This upright part holds a robot's shoulder drive between two level plates. The drive's axis leans 45° inward. Datum: the shoulder's centre; x outward, y up.

- Upper plate, underside at y 122: M6 screws at x -25 and -100, 5.05 mm reamed holes at -37 and -88.
- Lower plate, top at y 10: M6 at x -78 and -112, a reamed hole at -95.
- Drive, flat against one face: M6 threads at (-37.5, 20.5), (-50.2, 33.2), (-2.1, 55.9) and (-14.8, 68.6); 5 mm dowels stand out at (-33.9, 36.8) and (-18.4, 52.3).
- Heat sink on the other face: M4 screws at (-125, 48) and (-63, 48).
- The arm sweeps below the line y = x + 45.
- Load: 105 Nm about the axis. It also conducts the drive's heat.
- Left and right drives take the same piece. Every dowel hole must lie within a 0.05 mm position zone.

200 a year.

Left and right drives are mirror images, so a flat plate is the natural shape if it can be used either way round. All holes in its faces go right through, and those in its edges lie at mid thickness, so turning it over makes the other hand.

It is 12 mm 6061, which conducts heat well and leaves 3 mm beside the M6 threads in the edges. It fills the 112 mm between the plates. The lower outer corner is cut off at 45°, 1 mm back from the arm's limit.

The drive's screws stand in two rows 50 mm apart across the axis. 105 Nm over 50 mm is 2.1 kN, or about 1 kN for each of two M6.

Dowels set the position. The drive's slip into 5.05 mm holes here, and three more are gripped in the top and bottom edges. The drive's two stand only 22 mm apart, with up to 0.058 mm of play each (a 5.062 mm hole, at the top of H7, on a 5.004 mm dowel). That alone lets the axis stray 0.13 mm at the shoulder's centre, 50 mm away, and errors in the holes' places add to it. So each shoulder must be measured in the finished head, and its true place given to the robot's controller.

Profile and face holes are milled and reamed in one set-up, so the drive's place follows the edges. The edge holes come after.

The part in CadQuery (millimetres):

```python
"""Drive seat."""

import math
import cadquery as cq

SHOULDER_Z = 1403
TILT = 45
CARRIER_Z = 1525
KEEL_T = 10
SEAT_T, SEAT_BACK, SEAT_TOP_SCREWS, SEAT_LOW_SCREWS = 12, -132, (-25, -100), (-78, -112)
SEAT_SCREWS, SEAT_DOWELS = [(y, z) for y in (-12, 38) for z in (41, 59)], [(2, 50), (24, 50)]
SEAT_TOP_DOWELS = (-37, -88)
SEAT_LOW_DOWEL = -95
COOLER_X = -94
COOLER_W = 50
COOLER_L = 75
COOLER_LUG = 12
CASE_Z0 = 32
PITCH = {3: 0.5, 4: 0.7, 5: 0.8, 6: 1.0, 8: 1.25, 10: 1.5, 12: 1.75}
CLEAR = {3: 3.4, 4: 4.5, 5: 5.5, 6: 6.6, 8: 9, 10: 11}
DOWEL_TIGHT = 0.02  # the reamer's undersize for a pressed m6 dowel
DOWEL_SLIP_D = 5.05
REAM_LEAD_IN = 0.3


def sin(angle):
    return math.sin(math.radians(angle))


def cos(angle):
    return math.cos(math.radians(angle))


def section(outside):
    """The half section of a blind hole, revolved about Y; its mouth is at the origin."""
    return cq.Workplane("XY").polyline([(0, 0), *outside]).close().revolve(360, (0, 0), (0, 1))


def tapped(d, depth):
    core, deep = (d - PITCH[d]) / 2, depth + 2 * PITCH[d]
    return section([(d / 2, 0), (d / 2, depth), (core, depth), (core, deep), (0, deep + 0.6 * core)])


def dowel_seat(d=5, depth=8):
    """A blind hole that grips its dowel."""
    r, deep = (d - DOWEL_TIGHT) / 2, depth + 1
    core = r - 0.03
    return section([(r + REAM_LEAD_IN, 0), (r, REAM_LEAD_IN), (r, depth), (core, depth), (core, deep), (0, deep + 0.6 * core)])


def on_seat(y, z):
    """A point of the drive's side, in the seat's frame: x level and outward, y up from the shoulder."""
    return y * cos(TILT) - z * sin(TILT), y * sin(TILT) + z * cos(TILT)


top, slope = CARRIER_Z - SHOULDER_Z, (CASE_Z0 + 1) / cos(TILT)
COOLER_Y, COOLER_SCREWS = KEEL_T + 0.5 + COOLER_L / 2, [(side * (COOLER_W + COOLER_LUG) / 2, 0) for side in (-1, 1)]

seat = (
    cq.Workplane("XY")
    .polyline([(SEAT_BACK, KEEL_T), (KEEL_T - slope, KEEL_T), (7, 7 + slope), (-3, top), (SEAT_BACK, top)])
    .close()
    .extrude(SEAT_T / 2, both=True)
    .edges("|Z and >X")
    .fillet(6)
)

seat = (
    seat.faces(">Z")
    .workplane(origin=(0, 0, 0))
    .tag("side")
    .pushPoints([on_seat(*p) for p in SEAT_SCREWS])
    .hole(CLEAR[6])
    .workplaneFromTagged("side")
    .pushPoints([on_seat(*p) for p in SEAT_DOWELS])
    .cskHole(DOWEL_SLIP_D, DOWEL_SLIP_D + 2 * REAM_LEAD_IN, 90)
    .workplaneFromTagged("side")
    .pushPoints([(COOLER_X + x, COOLER_Y + y) for x, y in COOLER_SCREWS])
    .hole(4)
)

screw, dowel = tapped(6, 18), dowel_seat()
for bore, xs in ((screw, SEAT_TOP_SCREWS), (dowel, SEAT_TOP_DOWELS)):
    for x in xs:
        seat = seat.cut(bore.rotate((0, 0, 0), (0, 0, 1), 180).translate((x, top, 0)))
for bore, xs in ((screw, SEAT_LOW_SCREWS), (dowel, (SEAT_LOW_DOWEL,))):
    for x in xs:
        seat = seat.cut(bore.translate((x, KEEL_T, 0)))

result = seat
```
